Sixty slew pinions a year, please. Each walks round a fixed ring gear of 85 teeth, module 5, 20°, and must gear it down 5:1 at 255 mm centres; the centres can be adjusted by 0.35 mm.

Heights are from the underside of the ring's teeth, which are 50 mm wide. The gearbox's shaft comes from above: 32 mm across, shoulder at 79 mm, end at 20 mm, with a 10 mm key whose top is 19 mm from the axis and an M10 thread in the end. A 40 x 5 mm washer and a cap screw go there. A steel deck lies 3 mm below the ring's teeth, and nothing may touch it. The pinion is lowered in through a 100 mm hole.

Torque is 150 N m rated and 380 N m at peak, in both directions, with grease brushed on by hand.

5:1 on 85 teeth means 17 teeth, and 5 × (85 + 17) / 2 gives the 255 mm centres. The tips come to 95 mm, which passes the 100 mm hole.

At peak the teeth carry 380 / 0.0425 = 8.9 kN. The same few teeth take every start and stop, so I use 42CrMo4, turned, hobbed and broached, with the teeth induction hardened and the bore ground afterwards. Hobbing suits 60 a year, since a standard module 5 hob does it.

The toothed part is 52 mm wide and starts 1 mm above the underside of the ring's teeth, 4 mm clear of the deck. A 60 mm hub carries on up to the shaft's shoulder, 78 mm in all, which gives the key its length. The deck leaves no room for a screw head below, so a recess 44 mm across and 18 mm deep swallows the washer and the head, 15 mm together. The teeth are thinned by 0.05 mm for backlash.

CAD program (build123d, mm):

```python
"""Pinion. Its lower end is z = 0, 1 mm above the underside of the ring's teeth; PINION.z is that end's height above the floor."""

import math
from types import SimpleNamespace as Sizes
from build123d import *

LEAD = 0.5  # lead-in chamfer
MODULE = 5
PINION_TEETH = 17
BACKLASH = 0.05  # off each gear's teeth; the centres are set so that the mesh has twice this at the ring's high spot
PINION = Sizes(z=154, face=52, high=78, hub=60, bore=32, recess=44, recess_h=18, key=10, key_top=19.3, way=100)
UP = (0, 0, 1)
CUT = Mode.SUBTRACT


def polar(radius, degrees):
    return radius * math.cos(math.radians(degrees)), radius * math.sin(math.radians(degrees))


def block(xs, ys, zs, mode=Mode.ADD):
    with Locations((sum(xs) / 2, sum(ys) / 2, sum(zs) / 2)):
        Box(abs(xs[1] - xs[0]), abs(ys[1] - ys[0]), abs(zs[1] - zs[0]), mode=mode)


def about(size, middle=0):
    return middle - size / 2, middle + size / 2


def chamfered(section):
    """A section of (diameter, z) or (diameter, z, chamfer) corners, as (radius, z) points."""
    plain, points = [Vector(c[0] / 2, c[1]) for c in section], []
    for k, corner in enumerate(section):
        ends = [plain[k] + (plain[(k + step) % len(plain)] - plain[k]).normalized() * corner[2] for step in (-1, 1)] if len(corner) > 2 else [plain[k]]
        points += [(p.X, p.Y) for p in ends]
    return points


def turned(section, mode=Mode.ADD):
    with BuildSketch(Plane.XZ) as half:
        with BuildLine():
            Polyline(*chamfered(section), close=True)
        make_face()
    revolve(half.sketch, axis=Axis.Z, mode=mode)


def gear_face(teeth):
    """Involute spur teeth of 20 degrees, one of them on the x axis."""
    pitch = MODULE * teeth / 2
    base, root, tip = pitch * math.cos(math.radians(20)), pitch - 1.25 * MODULE, pitch + MODULE
    involute = lambda r: math.sqrt((r / base) ** 2 - 1) - math.acos(base / r)
    half = lambda r: math.degrees((math.pi * MODULE / 2 - BACKLASH) / 2 / pitch + involute(pitch) - involute(r))
    low = max(base, root)
    radii = [low + (tip - low) * (k / 5) ** 1.5 for k in range(6)]
    with BuildSketch() as gear:
        with BuildLine():
            for k in range(teeth):
                a = k * 360 / teeth
                for side in (-1, 1):
                    Spline(*[polar(r, a + side * half(r)) for r in radii])
                    if low > root:
                        Line(polar(root, a + side * half(low)), polar(low, a + side * half(low)))
                ThreePointArc(polar(tip, a - half(tip)), polar(tip, a), polar(tip, a + half(tip)))
                ThreePointArc(polar(root, a + half(low)), polar(root, a + 180 / teeth), polar(root, a + 360 / teeth - half(low)))
        make_face()
        if low > root:
            fillet([corner for corner in gear.vertices() if math.hypot(corner.X, corner.Y) < root + 0.01], MODULE / 2)
    return gear.sketch


def pinion_section():
    p, tips = PINION, MODULE * (PINION_TEETH + 2)
    return [(p.recess, 0, LEAD), (tips, 0, 1.5), (tips, p.face, 1.5), (p.hub, p.face), (p.hub, p.high, LEAD), (p.bore, p.high, LEAD), (p.bore, p.recess_h), (p.recess, p.recess_h)]


with BuildPart() as pinion:
    turned(pinion_section())
    extrude(gear_face(PINION_TEETH), amount=PINION.high, dir=UP, mode=Mode.INTERSECT)
    block((0, PINION.key_top), about(PINION.key), (0, PINION.high), CUT)

result = pinion.part
```
